Inside a spectacle hinge, a small coil spring needs something to push against at its front end. That is this part.

Take the bore's axis as datum. The bore is 2.4 mm in diameter and the part goes in from its open front. A 1.25 mm steel stem runs through the middle and slides up to 0.5 mm at each flex of the hinge. Ahead of the part is a single stop on one side of the bore, punched in from the wall once the part is in place: its flat edge is 0.3 mm high and comes within 0.725 mm of the axis. Behind it sits the spring, 2.25 mm outside and 1.35 mm inside, pressing with 11 to 15 N.

It must not jam on the stem or cock in the bore. The space is greased, though sweat can get in. 80,000 a year.

A plain bush is enough, and turning from brass bar makes it in one go: face, drill, part off. Brass also slides on the steel stem without seizing.

The outside is 2.35 mm, 0.05 mm under the bore, and the hole is 1.35 mm, 0.1 mm over the stem. The bore therefore guides the bush and the stem runs free. The stop pushes on one side only, so the bush wants to tip; its 1.2 mm length in that close bore stops it at about 2.4° (0.05 mm in 1.2 mm). That takes 0.05 mm of the hole's 0.1 mm play, so the stem still slides.

The stop bears on about 0.3 by 0.45 mm. At 15 N that is roughly 110 MPa on average, which free-cutting brass bar takes. Tipped, the bush meets the stop's inner edge first and beds in there by about 0.01 mm, which does no harm. At the rear, the wall of 0.5 mm covers the spring's 0.45 mm wire. Both ends are alike, so it can't go in the wrong way round.

The model, in FreeCAD:

```python
"""Hinge keeper."""

import FreeCAD as App
import Part
from FreeCAD import Vector

KEEPER_D, KEEPER_HOLE, KEEPER_L = 2.35, 1.35, 1.2
outside = KEEPER_D
inside = KEEPER_HOLE
length = KEEPER_L

result = Part.makeCylinder(outside / 2, length).cut(
    Part.makeCylinder(inside / 2, length)
)
Part.show(result)
```
